- Hollow shaft between motor and strain wave gear: 2,060 rpm, 3.5 N m peak.
- Datum: the face where the gear's cam seats, z = 0, rearward positive.
- Cam: bore 30, reaching 2 mm over the shaft; six M2.5 screws on Ø25.
- Seal lip for Ø30 within z = 7 to 14, in grease.
- Bearings 30 × 42 × 7 at z = 15.9 and 53.5. The front one comes on from the front and is held by a snap ring for a Ø29 × 1.6 groove.
- Rotor: bore 40, z = 30 to 52, put on from the rear.
- Brake hub: z = 72.8 to 76.4, bore 28 with two flats 26.4 apart.
- Inside: a Ø16 tube turns separately. Its 24 × 5 bearing sits at z = 72 to 77 and must float.
- We need 400 a year.

Torque is small here. Seal wear and bearing fits decide the material: 42CrMo4, turned, hardened at the seal's track, with the journals ground in one holding.

The bearing seats are 30.012 for a light press. The track in front is 29.99, so the front bearing slides over it without scoring it. A 44 mm collar stops the rotor, whose seat is 39.96 to leave room for adhesive. Over 22 mm of length 3.5 N m puts only 0.06 MPa on the bond.

The bore is 17.5 at the front, 0.75 a side clear of the tube. That leaves 2.5 mm between the bore and the cam's threads. Behind them it opens to 22 to save weight. At the rear a 24 mm seat starts 0.5 before the tube's bearing, which gives it room to float. The 27.96 tail has two flats, so the brake's torque doesn't rest on adhesive alone.

The part in build123d (millimetres):

```python
"""Motor shaft."""

import math
from build123d import *

BOND = 0.04
M5, G5 = 0.012, 0.01  # ground seats, over and under the size
EDGE = 0.3  # lead-in and broken edge
PITCH = {2: 0.4, 2.5: 0.45, 3: 0.5, 15: 0.5}
CAM_THREAD = 5.5
CAM_N = 6
CAM_PCD = 25
STACK_L = 18
STACK_S = 49
ROTOR_ID = 40
ROTOR_OVER = 2
JOURNAL_D = 30
BEARING_W = 7
SNAP_GROOVE_W = 1.6
SHAFT_GROOVE_D = 29
SHAFT_S, SHAFT_END, SHAFT_BORE, SHAFT_RELIEF, RELIEF_S = 17, 94, 17.5, 22, 33
SHAFT_SHOULDER_D, COLLAR_D, COLLAR_T, TAIL_D, TAIL_AF = 33, 44, 2.5, 28, 26.4
ROTOR_S, ROTOR_L = STACK_S - ROTOR_OVER, STACK_L + 2 * ROTOR_OVER
FRONT_BEARING_S, REAR_BEARING_S = 32.9, 70.5
FRONT_BEARING_END = FRONT_BEARING_S + BEARING_W
SHAFT_GROOVE_S = FRONT_BEARING_S - SNAP_GROOVE_W
HUB_S = 89.8
STEADY_OD, STEADY_W, STEADY_FLOAT = 24, 5, 0.5  # 6802 with two seals, which shuts the shaft's bore against the grease
STEADY_S = SHAFT_END - STEADY_W
UP = (Align.CENTER, Align.CENTER, Align.MIN)
DOWN = (Align.CENTER, Align.CENTER, Align.MAX)
FLIP = Rot(180, 0, 0)


def circle_of(pcd, count, start=0):
    """Points evenly spaced on a circle."""
    turns = [math.radians(start + 360 * k / count) for k in range(count)]
    return [(pcd / 2 * math.cos(t), pcd / 2 * math.sin(t)) for t in turns]


CAM_HOLES = circle_of(CAM_PCD, CAM_N)


def section(outside, inside=()):
    """The half section of a turned piece, in the XZ plane."""
    corners = [*outside, *(inside[::-1] or [(0, outside[-1][1]), (0, outside[0][1])])]
    with BuildSketch(Plane.XZ) as half:
        with BuildLine():
            Polyline([(c[0] / 2, c[1]) for c in corners], close=True)
        make_face()
        for d, z, size in (c for c in corners if len(c) == 3):
            chamfer(half.vertices().sort_by_distance((d / 2, z))[0], size)
    return half.sketch


def drill_depth(size, thread):
    """A blind thread is drilled three pitches deeper."""
    return thread + 3 * PITCH[size]


def tapped(size, thread):
    """A blind tapped hole below z = 0: the thread at its major diameter, then the core hole."""
    with BuildPart(mode=Mode.PRIVATE) as hole:
        Cylinder(size / 2, thread, align=DOWN)
        Cylinder((size - PITCH[size]) / 2, drill_depth(size, thread), align=DOWN)
    return hole.part


SHAFT_OUTSIDE = [(d, s - SHAFT_S, *c) for d, s, *c in [
    (JOURNAL_D - G5, SHAFT_S, 0.5), (JOURNAL_D - G5, SHAFT_GROOVE_S), (SHAFT_GROOVE_D, SHAFT_GROOVE_S), (SHAFT_GROOVE_D, FRONT_BEARING_S),
    (JOURNAL_D + M5, FRONT_BEARING_S), (JOURNAL_D + M5, FRONT_BEARING_END), (SHAFT_SHOULDER_D, FRONT_BEARING_END), (SHAFT_SHOULDER_D, ROTOR_S - COLLAR_T),
    (COLLAR_D, ROTOR_S - COLLAR_T, EDGE), (COLLAR_D, ROTOR_S, EDGE), (ROTOR_ID - BOND, ROTOR_S), (ROTOR_ID - BOND, ROTOR_S + ROTOR_L, 0.5),
    (SHAFT_SHOULDER_D, ROTOR_S + ROTOR_L), (SHAFT_SHOULDER_D, REAR_BEARING_S), (JOURNAL_D + M5, REAR_BEARING_S), (JOURNAL_D + M5, HUB_S, EDGE),
    (TAIL_D - BOND, HUB_S), (TAIL_D - BOND, SHAFT_END, EDGE)]]
SHAFT_INSIDE = [(d, s - SHAFT_S, *c) for d, s, *c in [
    (SHAFT_BORE, SHAFT_S, EDGE), (SHAFT_BORE, RELIEF_S - 1.35), (SHAFT_RELIEF, RELIEF_S), (SHAFT_RELIEF, STEADY_S - STEADY_FLOAT),
    (STEADY_OD, STEADY_S - STEADY_FLOAT), (STEADY_OD, SHAFT_END, EDGE)]]

with BuildPart() as shaft:
    revolve(section(SHAFT_OUTSIDE, SHAFT_INSIDE), Axis.Z)
    with Locations(*[(side * (TAIL_AF - BOND + TAIL_D) / 2, 0, HUB_S - SHAFT_S) for side in (-1, 1)]):  # flats that drive the brake hub
        Box(TAIL_D, TAIL_D, TAIL_D, align=UP, mode=Mode.SUBTRACT)
    with Locations(*CAM_HOLES), Locations(FLIP):
        add(tapped(2.5, CAM_THREAD), mode=Mode.SUBTRACT)

result = shaft.part
```
